- Floor of a kitchen base cabinet; it joins the uprights to a steel leg frame.
- Datum: x = 0 at mid-width, y = 0 at the finished front. Finished size 1173 × 430 mm, including a 12 mm nose in front and 2 mm edging on each end.
- Three 18 mm uprights stand on it, centred at x = -571.5, 187 and 571.5. Each is bored for 8 × 30 dowels at y = 64, 208 and 352, with 19 mm of each dowel in the upright.
- A 4 mm back, 1134 wide, stands at y = 419.6 to 423.6 and reaches 5 mm below the floor's surface.
- Underneath, two 25 mm beams run along y = 37.5 and 392.5, out to x = ±558. Each has M6 bolts at x = -490, 0 and 490.
- The uprights bring down about 1.6 kN in all; goods add 50 N.
- Spills and damp. 400 a year.

The floor has to take dowels from above and bolts from below, and stay flat in a damp kitchen. I use 18 mm veneered MDF with a moisture-resistant core, routed and varnished. The board is 1169 × 418, which leaves room for nose and edging.

The outer uprights' centres lie 13.5 mm beyond the beams' ends. If one takes 800 N and only 50 mm of board over the beams works, the stress is 800 × 13.5 / 2700 = 4 N/mm², which MDF carries.

Dowel holes are 12 mm deep. The bolts go into screw-in inserts, 13 mm long, in 8 mm pilots 14 deep, so 4 mm of board stays above them and the cupboard floor is unbroken.

The groove for the back is 4.4 wide and 5 deep. It stops under the outer uprights, so it never shows at the ends, and its ends are round as the cutter leaves them.

CAD program (OpenSCAD, mm):

```openscad
// Base bottom.

$fn = 96;

WIDTH = 1173;
BASE_D = 430;
T = 18;  // oak-veneered board, its MDF moisture resistant; core and face veneers are drawn as one
// boards are cut this much short for their oak edging, and tops and bottoms for a solid oak nose
BAND = 2;
NOSE_W = 12;
PANEL = 4;
OVERHANG = 6;
GAP = 3;
GROOVE_DEEP = 5;
BACK_LIP = 6;
FIT = 0.4;
GROOVE_W = PANEL + FIT;
INNER_X = WIDTH / 2 - OVERHANG - T;
SIDE_X = INNER_X + T / 2;
DOOR_W = (2 * INNER_X - 4 * GAP) / 3;
COLUMN = DOOR_W + GAP;
DIVIDER_X = COLUMN / 2;
DOWEL = [8, 30];
DOWEL_IN = 12;  // depth of a dowel's hole in a board's face
BASE_DOWELS = [64, 208, 352];
M6_INSERT = [6, 10, 13, 8];
LEG_D = 20;
LEG_SPAN = 400;
BEAM = 25;
BEAM_BOLTS = [-490, 0, 490];
BEAM_YS = [for (s = [-1, 1]) (BASE_D + s * (LEG_SPAN - LEG_D - BEAM)) / 2];
BASE_BOLTS = [for (y = BEAM_YS, x = BEAM_BOLTS) [x, y]];
eps = 0.01;

// A plain board, centred in x, from its front and lower edges.
module board(x, y, z, at = [0, 0, 0]) {
    translate(at + [-x / 2, 0, 0])
        cube([x, y, z]);
}

function back_y(depth) = depth - BACK_LIP - GROOVE_W;

module bolt_holes() {
    for (p = BASE_BOLTS)
        translate([p[0], p[1], -eps])
            cylinder(d = M6_INSERT[3], h = M6_INSERT[2] + 1 + eps);
}

module back_groove() {
    translate([0, back_y(BASE_D) + GROOVE_W / 2, T - GROOVE_DEEP])
        linear_extrude(GROOVE_DEEP + eps)
            hull()
                for (s = [-1, 1])
                    translate([s * (INNER_X + GROOVE_DEEP), 0])
                        circle(d = GROOVE_W);
}

module dowel_holes() {
    for (x = [-SIDE_X, DIVIDER_X, SIDE_X], y = BASE_DOWELS)
        translate([x, y, T - DOWEL_IN])
            cylinder(d = DOWEL[0], h = DOWEL_IN + eps);
}

difference() {
    board(WIDTH - 2 * BAND, BASE_D - NOSE_W, T, [0, NOSE_W, 0]);
    back_groove();
    dowel_holes();
    bolt_holes();
}
```
